- Feeler of a part-circle sprinkler: it meets the arc stops and turns the reversing lever. Swung up, it misses them.
- Datum: the head's turning axis, z 0 at the supply socket's rim. The lever's pin stands on the -x side.
- It turns on a rivet shoulder 3.1 mm in diameter, centred at (-25.5, -10.3, 19) with the lever at one end of its travel. The axis runs along (0.72, -0.63, -0.28).
- The space under the rivet's head, with a wave washer of 0.6 mm, is 2.0 mm.
- The lever's underside, at (-12, 0.8, 19.3) with the lever at that same end, stops the feeler as it hangs. A tab on the lever stops it when it has swung up by 125 degrees.
- The stops have four ears, between z 4.0 and 13.3, reaching 22 mm from the axis. They meet the feeler on the -x side, coming along y from either side, and must push nearly square to the lever.
- Push: up to 2.1 N. Must spring back if knocked.
- Wanted: 100,000 each year.

The rivet sits to one side, while the ears must push under the lever's middle, so the feeler has to reach across and then hang down. One piece of bent wire does this. It is 1.4 mm stainless spring wire, which fits the 2.0 mm space together with the washer.

An eye of 3.2 mm bore, closed over 280 degrees, turns on the shoulder. From it the wire runs down and across to a narrow loop with two straight legs, 14 mm long, so that the ears meet a straight piece. The legs are straight up to z 10.6. The topmost ear's flank stands higher, at 12.5, but as drawn the ear under it, at 9.5, touches first. The loop is twisted by 30 degrees to face the lever's pin. An ear from either side then pushes it nearly square. The wire's free end rises from the loop and butts against the lever's underside, which stops the feeler where it hangs.

The worst push, 2.1 N at up to 26 mm from the rivet, bends the wire with 55 N·mm, or about 200 MPa. Spring wire returns from that, and from harder knocks in handling.

CAD program (OpenSCAD, mm):

```openscad
/*
Trip wire, drawn from its cut end at the eye, which is the origin here, not the brief's datum.

The eye's centre is at (0, 2.3, 0). In the brief's axes, x here runs along (0.21, -0.18, 0.96)
and z along the rivet, (0.72, -0.63, -0.28).
*/

$fn = 96;
eps = 0.01;

TRIP_WIRE_D = 1.4;
EYE_R = 2.3;
LOOP_R = 2.2;
LOOP_L = 14;
LOOP_TWIST = 30;
TRIP_WIRE = [
    ["BEND", 100, EYE_R], ["BEND", 180, EYE_R], ["FEED", 5.9], ["TURN", 180], ["BEND", 63, 4], ["FEED", 5.3], ["BEND", 37, LOOP_R],
    ["FEED", LOOP_L], ["TURN", 180 + LOOP_TWIST], ["BEND", 190, LOOP_R], ["FEED", LOOP_L], ["TURN", 180], ["BEND", 40, LOOP_R],
    ["FEED", 3.9], ["TURN", 180], ["BEND", 38, LOOP_R], ["FEED", 3]
];

// Where a move of the bender leaves the wire's end; the wire runs along x and bends toward y.
module after(move) {
    size = move[1];
    if (move[0] == "BEND")
        translate([0, move[2], 0]) rotate([0, 0, size]) translate([0, -move[2], 0]) children();
    else if (move[0] == "FEED")
        translate([size, 0, 0]) children();
    else
        rotate([size, 0, 0]) children();
}

// The wire that one move makes, begun earlier by overlap.
module section(move, diameter, overlap) {
    size = move[1];
    if (move[0] == "FEED") {
        translate([-overlap, 0, 0])
            rotate([0, 90, 0])
                cylinder(d = diameter, h = size + overlap);
    } else if (move[0] == "BEND") {
        bend = move[2];
        lead = overlap / bend * 180 / PI;
        translate([0, bend, 0])
            rotate([0, 0, -90 - lead])
                rotate_extrude(angle = size + lead)
                    translate([bend, 0])
                        circle(d = diameter);
    }
}

module wire(moves, diameter, i = 0) {
    section(moves[i], diameter, i > 0 ? eps : 0);
    if (i < len(moves) - 1)
        after(moves[i]) wire(moves, diameter, i + 1);
}

wire(TRIP_WIRE, TRIP_WIRE_D);
```
